We need the lower hull of a tracked pool robot, 10,000 a year. It floods in use, must drain when lifted out, and carries everything else.

Datum: x from the middle, y rearward from the front axle, z above the pool floor, in mm.
- Track frames: flat faces at x ±129, fixed at (y, z) 16, 105; 53, 26; 90, 109; 255, 109; 305, 35. A 13 mm locating boss enters at 33.8, 57.9 and a 16 mm gear hub at 80.2, 45.5.
- Sealed motor block: underside of its lugs at z 68, fixed at x ±102, y 128 and 240.
- Shell: fixed at z 140, at ±108, 38 and ±104, 276.
- Handle carrier: feet at z 93, x ±45, y -35 and -14; 150 N up or forward, at z 158.
- Brush: 84 across, axis at y -25.9, z 42.
- Suction inlet: 160 x 20 at y 32.5, rising to z 96.5 into the filter basket.
- Rubber under the floor, each piece on three 4 mm plugs at x 0 and ±70: drain flaps at y 222 and 304, suction strip at y 52.
- Water contacts: 25 mm bosses under the motor block enter the floor at x ±25, y 138.
- Ballast: two bars, undersides at z 30, fixed at x ±100, y 156 and 212.
- Start button and charging socket: 16 mm, through the rear wall at z 112, x 17 and -17.
- Aerial stalk: foot at z 115, with a 15 mm spigot 12 long below it, at x -120, y -47; its 3.2 mm lead runs back along that side wall.
- Foam bulkhead: across the hull, its back at y 7.

Chlorinated water.

So many fixing points in one flooded tub call for a moulding, and ABS stands pool water under a shell that shades it. The track frames need flat, upright sides. I therefore put the draft inside: the side walls are about 3.4 mm thick at the floor and 2.2 mm at the rim. Slides form the side bosses, which stand 7 mm proud and take the frames' screws from outside.

The front deck lies at z 85, 1 mm above the brush's fins, and slopes down behind them to the inlet. The inlet's duct has a 1.3 mm chamfer on top, so that the basket finds it.

Shell and block stand on posts cored out from below, which keeps thick plastic and sink marks out of the floor. The handle's four feet are hollow seats on the front deck, screwed from below. A forward pull of 150 N, 65 mm above them, puts 150 x 65 / (21 x 2) = 232 N on each rear screw. Twenty-four slots of 10 x 18 mm in the floor drain the hull.

CAD program (build123d, mm):

```python
"""Chassis."""

import functools
import math
from itertools import accumulate, pairwise
from build123d import *

AXLE_Z = 67
FRAME_IN = 129
MODULE = 2
RING_TEETH = 50
PINION_TEETH = 15
GEAR_TEETH = 24
PINION_WAY = MODULE * (RING_TEETH - PINION_TEETH) / 2
DRIVE_ANGLE = -15


def polar(r, degrees):
    return r * math.cos(math.radians(degrees)), r * math.sin(math.radians(degrees))


STEP_AT = polar(PINION_WAY, DRIVE_ANGLE)  # places on a side, from the front axle
MOTOR_AT = polar(PINION_WAY + MODULE * GEAR_TEETH, DRIVE_ANGLE)
PIN_BOSS = 13
FRAME_SCREWS = [(16, 38), (53, -41), (90, 42), (255, 42), (305, -32)]
FRAME_BOSS = 136
GEAR_HUB = 16
WALL, SHELL_WALL = 2.5, 3
SKIRT = [(0, -55.5, 116), (58, -54.5, 116), (97, -53, 116), (124.5, -46, 117), (140, -26, 133), (143.5, -13, 135), (145.5, 4, 137), (146.5, 27, 138), (147, 62, 138),
    (147, 140, 138), (146, 265, 138), (145, 307, 138), (137, 329, 138), (114, 337, 138), (60, 339, 138), (0, 340, 138)]
LOW_CREASE = [(133.5, -12, 163.5), (134.5, 2, 169), (135.5, 24, 173), (136, 60, 176.5),
    (135.5, 140, 182), (134, 255, 190), (132, 290, 192), (123, 310, 194), (103, 319, 194), (55, 323, 195), (0, 324, 195)]
HIGH_CREASE = [(130.5, -14, 173), (131, -2, 186), (132.5, 20, 197.5), (133.5, 54, 202.5),
    (133, 140, 209), (132, 253, 218), (130, 287, 221), (121, 307, 222), (101, 316, 223), (54, 320, 223), (0, 321, 223)]
SHOULDER = [(0, -40, 214), (48, -39.5, 214), (80, -36.5, 214), (98, -28.5, 214), (108.5, -15, 214), (111.5, -6, 214), (114, 6, 217), (116.5, 23, 222), (118, 52, 228),
    (118, 140, 236), (117, 250, 245), (115, 281, 247), (107, 299, 249), (90, 308, 249), (48, 312, 250), (0, 313, 250)]
BAND_TIP = (0.25, 0.26)  # where the creases end, as shares of the way from skirt to shoulder
WELLS = [(108, 38), (104, 276)]
WELL_Z = 140
POCKET_FEET, POCKET_FOOT_Z = [(45, -35), (45, -14)], 93
STALK_AT = (-120.5, -47, 115)
STALK_D = 22
SPIGOT_D = 15
SPIGOT_L = 12
FLOOR_Z, HULL, HULL_DRAFT, DECK_Z, RIM_Z = 14, 3, 0.55, 85, 140.5
HULL_OUT = [(-54, 150), (-52, DECK_Z), (-7, DECK_Z), (19.6, 59.5), (20.2, FLOOR_Z), (312, FLOOR_Z), (320, 24), (322.5, 150)]
HULL_TOP = [(-80, 93), (-50, 93), (-43, 108), (-32, 126), (-13, 135.5), (-9, RIM_Z), (380, RIM_Z)]
RIM_T, RIM_GAP = 2.7, 0.05  # the shell's sloping skirt is screwed down onto the rim, and the pump's suction holds it there
BULKHEAD = {-6.9: [(126.7, 87.6), (127.2, 140.2), (139.7, 140.2), (131.1, 166), (128.1, 180.5), (113.9, 202.4)],
    7: [(126.9, 75.2), (127.5, 139.9), (141.9, 139.9), (132.1, 169), (129.2, 190), (116.4, 208.7)]}
THROAT, THROAT_TOP = (-80, 80, 22.6, 42.4), 96.5
MOUNTS = [(102, 128), (102, 240)]
DRAINS, CABLE_RIBS, CABLE_AT = (222, 304), (110, 185), (121.5, 119)
PLUG_X, PLUG_D, DRAIN_AHEAD = (-70, 0, 70), 4, 18
STRIP_Y = 52
BUTTON_X = 17
SOCKET_X = -17
BUTTON_Z = 112
BUTTON_D = 16
REAR_RIBS = (-112, -40, 40, 112)
BALLAST_AT = (100, 184, 30)
BALLAST_PITCH = 56
JOINT_Z = 72
FLANGE_T = 4
CONTACTS = [(25, 138)]
CONTACT_BOSS = 25
BIG = (3.2, 4.5, 8.4)


def tan(degrees):
    return math.tan(math.radians(degrees))


def both(half):
    """A whole outline from its left half."""
    return [*half, *((-p[0], *p[1:]) for p in half[::-1] if p[0])]


def outline(points, z=0.0, radius=0):
    """A polygon at height z; radius is one for all corners, or one for each."""
    face = Face(Wire.make_polygon([(x, y, z) for x, y in points]))
    for (x, y), r in zip(points, radius if isinstance(radius, list) else [radius] * len(points)):
        if r:
            face = face.fillet_2d(r, [face.vertices().sort_by_distance((x, y, z))[0]])
    return face.outer_wire()


def grown(points, by):
    """An anticlockwise polygon with its sides moved outward."""
    out = []
    for a, b, c in zip(points[-1:] + points[:-1], points, points[1:] + points[:1]):
        m, n = (Vector(q[1] - p[1], p[0] - q[0]).normalized() for p, q in ((a, b), (b, c)))
        way = (m + n) * (by / (1 + m.dot(n)))
        out.append((b[0] + way.X, b[1] + way.Y))
    return out


def ruled(*wires):
    return Solid.make_loft(wires, ruled=True)


def block(x0, x1, y0, y1, z0, z1, r=0, draft=1):
    """A box with round corners that has these sizes at z0 and narrows by its draft toward z1."""
    corners, lean = [(x0, y0), (x1, y0), (x1, y1), (x0, y1)], abs(z1 - z0) * tan(draft)
    return ruled(outline(corners, z0, r), outline(grown(corners, -lean), z1, r and max(r - lean, 0.3)))


def peg(d, z0, z1, at=(0, 0), draft=0.75):
    """A round boss or hole of diameter d at z0 that narrows by its draft toward z1."""
    plane, h = Plane((*at, z0), z_dir=(0, 0, 1 if z1 > z0 else -1)), abs(z1 - z0)
    return Solid.make_cone(d / 2, d / 2 - h * tan(draft), h, plane) if draft else Solid.make_cylinder(d / 2, h, plane)


def pilot(size, z0, z1, at=(0, 0)):
    """The hole for a thread-forming screw, from its mouth at z0."""
    return peg(size[0] + 0.1, z0, z1, at, 0.5)


def lead_in(d, z, way, at=(0, 0)):
    """A chamfer at the mouth z of a bore that runs up (1) or down (-1)."""
    return peg(d + 1.2, z, z + way * 0.9, at, 45)


def pace(rings):
    """Distances along rows of points that run side by side."""
    return [0, *accumulate(sum((r[k + 1] - r[k]).length for r in rings) / len(rings) for k in range(len(rings[0]) - 1))]


def sunk(rings, by):
    """Rings of points moved into the body that they enclose."""
    out = []
    for k, ring in enumerate(rings):
        row = []
        for i, p in enumerate(ring):
            a, b = p - ring[i - 1], ring[(i + 1) % len(ring)] - p
            along = a.normalized() * b.length + b.normalized() * a.length
            normals = [along.cross(rings[j + 1][i] - rings[j][i]).normalized() for j in (k - 1, k) if 0 <= j < len(rings) - 1]
            way = sum(normals, Vector()).normalized()
            row.append(p - way * (by / way.dot(normals[0])))
        out.append(row)
    return out


@functools.cache
def shell_body(depth=0.0):
    """The shell's flanks, or a surface so deep under them: one face round the front, and three bands behind it."""
    tip, mirrored = len(SKIRT) - len(LOW_CREASE) - 1, lambda p: Vector(-p.X, p.Y, p.Z)
    creases = [[tuple(Vector(p) + (Vector(q) - Vector(p)) * share) for p, q in zip(SKIRT[:tip + 1], SHOULDER)] + crease
        for share, crease in zip(BAND_TIP, (LOW_CREASE, HIGH_CREASE))]
    skirt, low, high, top = sunk([[Vector(p) for p in both(ring)] for ring in (SKIRT, *creases, SHOULDER)], depth)
    for ring, share in zip((low, high), BAND_TIP):
        ring[:tip + 1] = [p + (q - p) * share for p, q in zip(skirt[:tip + 1], top)]
        ring[-tip] = mirrored(ring[tip])
    foot = [p + (q - p) * ((80 - p.Z) / (q.Z - p.Z)) for p, q in zip(skirt, low)]
    roof = [Vector(p.X * 0.8, 150 + (p.Y - 150) * 0.8, 275) for p in top]

    # All bands leave the front face flush with it
    run, rise = pace([foot, top]), top[tip] - foot[tip]
    slope = lambda ring: (ring[tip + 1] - ring[tip - 1]) / (run[tip + 1] - run[tip - 1])
    ways = {"foot": slope(foot), "top": slope(top), "roof": slope(roof)}
    for name, ring in (("low", low), ("high", high)):
        way = ways["foot"] + (ways["top"] - ways["foot"]) * ((ring[tip] - foot[tip]).length / rise.length)
        ways[name] = way + rise * (((ring[tip + 1] - ring[tip]).Z / (run[tip + 1] - run[tip]) - way.Z) / rise.Z)
    rings = {"foot": foot, "low": low, "high": high, "top": top, "roof": roof}
    front = {name: Edge.make_spline(rings[name][-tip:] + rings[name][:tip + 1], [-mirrored(ways[name]), ways[name]],
        parameters=[-s for s in run[tip:0:-1]] + run[:tip + 1], scale=False) for name in ("foot", "top", "roof")}
    rear = {name: Edge.make_spline(ring[tip:1 - tip], [ways[name], -mirrored(ways[name])], parameters=run[tip:1 - tip], scale=False) for name, ring in rings.items()}
    faces = [Face.make_surface_from_curves(a, b) for edges in (front, rear) for a, b in pairwise(edges.values())]
    return Solid(Shell([*faces, *(Face(Wire([front[name], rear[name]])) for name in ("foot", "roof"))])).fix()


def pairs(points):
    """Places on the left, and their twins on the right."""
    return [(way * x, y) for x, y in points for way in (1, -1)]


def sideways(points, x0, x1):
    """A side outline, drawn in y and z, from x0 to x1."""
    return Solid.extrude(Face(Wire.make_polygon([(x0, y, z) for y, z in points])), (x1 - x0, 0, 0))


def along_x(shape, way, y, z):
    """Lays a feature that is drawn along z across the robot, to the left (1) or the right (-1)."""
    return shape.moved(side(way, (y, z - AXLE_Z)))


def along_y(shape, x, z):
    """Lays a feature that is drawn along z toward the rear."""
    return shape.moved(Pos(x, 0, z) * Rot(-90, 0, 0))


def slab(x0, x1, y0, y1, z0, z1):
    return Solid.make_box(abs(x1 - x0), abs(y1 - y0), abs(z1 - z0), Plane((min(x0, x1), min(y0, y1), min(z0, z1))))


def side(way, at=(0, 0), turn=0):
    """Where a piece of the left (1) or right (-1) side stands: its z points outward from the middle, its x to the rear."""
    return Plane((0, at[0], AXLE_Z + at[1]), x_dir=(0, 1, 0), z_dir=(way, 0, 0)).location * Rot(0, 0, way * turn)


def post_hollow(at, top):
    return peg(12, FLOOR_Z - 1, top - 14 - WALL, at, 1)


def posts():
    """The chassis's hollow posts, and their heights."""
    return [(p, WELL_Z) for p in pairs(WELLS)] + [(p, JOINT_Z - FLANGE_T) for p in pairs(MOUNTS)]


def hull_room(corner=0):
    """The inside of the chassis, before anything stands in it, with corners of that radius."""
    inner = grown(HULL_OUT, -HULL)
    inner[0], inner[-1] = (inner[0][0] - 1, 200), (inner[-1][0] + 1, 200)
    room = sideways(inner, -200, 200) & block(-FRAME_IN + 1.6, FRAME_IN - 1.6, -100, 400, 201, FLOOR_Z, draft=HULL_DRAFT)
    return room.fillet(corner, [edge for edge in room.edges() if edge.center().Z < 199]).solid() if corner else room


def side_holes():
    """Holes in each side wall: diameter, y, z."""
    return [(d, y, AXLE_Z + z) for d, (y, z) in [(PIN_BOSS + 0.2, STEP_AT), (GEAR_HUB + 2, MOTOR_AT)]]


def socket_chin():
    """What is cut from the front of the stalk's socket, so that it runs out into the lip."""
    return sideways([(-52.3, DECK_Z - 5), (-52.3, 92), (-58.5, 113), (-70, 113), (-70, DECK_Z - 5)], -FRAME_IN - 1, STALK_AT[0] + 17)


def ballast_screws():
    return pairs([(BALLAST_AT[0], BALLAST_AT[1] + way * BALLAST_PITCH / 2) for way in (1, -1)])


def lead_slot():
    """Down the back of the stalk's socket, so that the aerial's lead drops in with the stalk."""
    x, y, top = STALK_AT
    return block(x - 1.5, x + 2.5, y, y + STALK_D / 2 + 2, DECK_Z + HULL, top, draft=-0.75)


def rear_place(x):
    """On the rear wall, with z pointing out of it."""
    low, high = (Vector(x, y, z) for y, z in HULL_OUT[-2:])
    return Plane(low + (high - low) * ((BUTTON_Z - low.Z) / (high.Z - low.Z)), x_dir=(1, 0, 0), z_dir=(high - low).cross(Vector(1, 0, 0))).location


def rear_hole(x):
    y = rear_place(x).position.Y
    return along_y(peg(BUTTON_D + 0.3, y - HULL - 1, y + 1, draft=0), x, BUTTON_Z)


def stalk_notch():
    """Room for the stalk in the top of the side wall."""
    return peg(STALK_D + 5, STALK_AT[2], RIM_Z, (STALK_AT[0], STALK_AT[1] + 1), -3)


def hull_rim():
    """The flange that closes the gap to the shell; it thins outward."""
    half = [(150, 2 - RIM_Z), (FRAME_IN, RIM_T - RIM_Z)]
    section = [(-150, -RIM_Z), (150, -RIM_Z), *both(half)]
    return along_y(ruled(outline(section, HULL_TOP[-2][0]), outline(section, 400)), 0, 0) & shell_body(SHELL_WALL + RIM_GAP)


def barb_windows():
    """Across the stalk's socket, for the barbs of its spigot."""
    x, y, top = STALK_AT
    return slab(-FRAME_IN, x + 14, y - 3, y + 3, top - SPIGOT_L - 0.2, top - SPIGOT_L + 4.4)


x0, x1, y0, y1 = THROAT
floor = FLOOR_Z + HULL
with BuildPart() as chassis:
    add(sideways(HULL_OUT, -FRAME_IN, FRAME_IN) & sideways([*HULL_TOP, (380, 0), (-80, 0)], -200, 200))
    add(hull_rim())
    add(hull_room(HULL / 2), mode=Mode.SUBTRACT)

    # The inlet's throat, chamfered to find the basket's hole
    throat = block(x0 - WALL, x1 + WALL, y0 - WALL, y1 + WALL, floor - 1, THROAT_TOP, 5.5, 0.75)
    add(throat.chamfer(1.3, None, throat.faces().sort_by(Axis.Z)[-1].edges()))
    add(block(x0, x1, y0, y1, FLOOR_Z, THROAT_TOP + 1, 3, 0.75), mode=Mode.SUBTRACT)

    # Posts for shell and block, bosses for the ballast, and seats for the pocket's feet
    for at, top in posts():
        add([peg(16.8, floor - 1, top - 14, at, 1), peg(BIG[2], top - 14, top, at)])
        add([post_hollow(at, top), pilot(BIG, top, top - 20, at)], mode=Mode.SUBTRACT)
    for at in ballast_screws():
        add(peg(BIG[2], floor - 1, BALLAST_AT[2], at))
        add(pilot(BIG, BALLAST_AT[2], floor - 0.7, at), mode=Mode.SUBTRACT)
    for at in pairs(POCKET_FEET):
        add(peg(14, DECK_Z + 1, POCKET_FOOT_Z, at, 2))
        add([peg(9.2, DECK_Z, POCKET_FOOT_Z - HULL, at, 2), peg(BIG[1], DECK_Z, POCKET_FOOT_Z, at, 0)], mode=Mode.SUBTRACT)

    # Ribs; the notches in those at the sides hold the aerial's lead
    for x, y in pairs([(CABLE_AT[0], y) for y in CABLE_RIBS]):
        reach = sorted((x - math.copysign(6, x), math.copysign(FRAME_IN - 1, x)))
        add(block(*reach, y - 1.6, y + 1.6, floor - 1, CABLE_AT[1] + 4, draft=0.5))
        add(block(x - 1.7, x + 1.7, y - 3, y + 3, CABLE_AT[1] + 5, CABLE_AT[1] - 1.8), mode=Mode.SUBTRACT)
    inside = sideways(grown(HULL_OUT, -1), -200, 200)
    add([block(x - 1.7, x + 1.7, HULL_OUT[5][0] - 5, 330, floor - 1, RIM_Z - 12, draft=0.5) & inside for x in REAR_RIBS])
    back = max(BULKHEAD)  # the bulkhead leans on these four, and the ramps of the middle two guide the basket
    ramp = sideways([(back - 0.3, 60), (16.9, 60), (16.6, 99), (9.5, 111), (back + 0.15, 111)], -50, 50)
    for way in (1, -1):
        add(block(*sorted((way * 113, way * (FRAME_IN - 0.8))), back - 0.3, back + 3, 60, RIM_Z - 2, draft=0.5) & inside)
        add(block(way * 40 - 1.4, way * 40 + 1.4, 0, 20, 60, 112, draft=0.5) & ramp & inside)

    # Drain grids, holes for the flaps' plugs and the contacts, and holes in the walls
    with BuildSketch(Plane.XY.offset(FLOOR_Z)):
        with Locations(*[(0, y - DRAIN_AHEAD) for y in DRAINS]), GridLocations(13, 1, 12, 1):
            RectangleRounded(10, 18, 2)
        with Locations(*[(x, y) for x in PLUG_X for y in (*DRAINS, STRIP_Y)]):
            Circle(PLUG_D / 2)
        with Locations(*pairs(CONTACTS)):
            Circle(CONTACT_BOSS / 2 + 0.2)
    extrude(amount=HULL, mode=Mode.SUBTRACT)
    add([along_x(peg(d, FRAME_IN - 4, FRAME_IN, draft=0), way, y, z) for d, y, z in side_holes() for way in (1, -1)], mode=Mode.SUBTRACT)
    add([rear_hole(x) for x in (BUTTON_X, SOCKET_X)], mode=Mode.SUBTRACT)

    # Bosses that locate the track frames, and take their screws from outside
    bosses = [(way, y, AXLE_Z + z) for y, z in FRAME_SCREWS for way in (1, -1)]
    add([along_x(peg(BIG[2], FRAME_IN, FRAME_BOSS), *at) for at in bosses])
    add([along_x(pilot(BIG, FRAME_BOSS, FRAME_IN - 4), *at) for at in bosses], mode=Mode.SUBTRACT)

    # The stalk's socket
    x, y, top = STALK_AT
    add((peg(STALK_D + 1, DECK_Z + 1, top, (x, y), 1) & slab(-FRAME_IN, 0, -100, 0, 0, top)) - socket_chin())
    bore = peg(SPIGOT_D, top, DECK_Z + HULL, (x + 0.5, y), 0.5) - block(x - 20, x + 20, y - 20, y - 3, DECK_Z, top - SPIGOT_L - 0.5)
    add([bore, lead_in(SPIGOT_D, top, -1, (x + 0.5, y)), lead_slot(), barb_windows(), stalk_notch()], mode=Mode.SUBTRACT)

result = chassis.part
```
